In the nose of a transport robot a safety scanner looks out through a slot 38 mm high, and this piece closes the slot from above, at 155 mm over the floor, to keep dirt out of the electronics; 200 are needed a year. From the centre line and mid-body, it fits inside a front cover with its inner face at 398.8 mm, side covers with inner faces at ±273.8 mm and 45 degree corners between them, their inner faces where sideways plus forward distance makes 618.3 mm, and it joins the top of a slot wall whose line runs at 45 degrees, where sideways plus forward distance makes 355 mm, and straight across at 310 mm in the middle 90 mm. The scanner's head, 52 mm in diameter, comes down through it at 360 mm on the centre line; it ties the front cover to the slot wall, and while the deck is off it carries, besides its own weight, that cover with its two lights and charging socket, about 0.9 kg, and nothing may hang into the slot.

Nothing may reach down into the scan, so this stays a flat sheet with no folds or screws. It is 1.2 mm DC01, laser cut, and welded in short stitches to the slot wall and the front cover.

Its rear edge runs parallel to the slot wall and about 6 mm behind the wall's line. That leaves a strip of sheet over the wall's top edge to weld to. At the sides it stops 0.4 mm short of the covers, which come off separately.

The scanner hole is 56 mm, 2 mm clear all round, so the head can be lowered through it with its tray. About 11 mm of sheet remains between hole and front edge.

The model, in CadQuery:

```python
"""Slot roof: x across from the centre line, y forward from mid-body, z up from the sheet's underside, which lies 155 mm over the floor."""

import math
import cadquery as cq

WIDTH, LENGTH, CHAMFER = 550, 800, 55
COVER_T = 1.2
COVER_R = 1.5
SEAM = 0.4
SIDE_X, END_Y = WIDTH / 2, LENGTH / 2
SIDE_Y = END_Y - CHAMFER
SLOT_APEX = 45
SLOT_LINE = 355  # the slot's walls lie on |x| + y = 355, clear of a 270 degree scan
LIDAR_Y = 360
LIDAR_D = 52


def both_sides(points):
    """A right half, from the rear forward, closed by its mirror image."""
    return [*points, *[(-x, y) for x, y in reversed(points)]]


def slot_sheet():
    """The lidar slot's floor and roof: inside the covers, and 6 mm behind the slot's wall."""
    x, y, shift, line = SIDE_X - COVER_T - SEAM, END_Y - COVER_T, COVER_T * math.sqrt(2), SLOT_LINE - 9
    reach = SIDE_X + SIDE_Y - shift
    points = both_sides([(SLOT_APEX - 3, line - SLOT_APEX + 3), (x, line - x), (x, reach - x), (reach - y, y)])
    return cq.Workplane("XY").polyline(points).close().extrude(COVER_T).edges("|Z").fillet(COVER_R + 0.5)


lidar_hole = cq.Workplane("XY").center(0, LIDAR_Y).circle((LIDAR_D + 4) / 2).extrude(COVER_T)

result = slot_sheet().cut(lidar_hole)
```
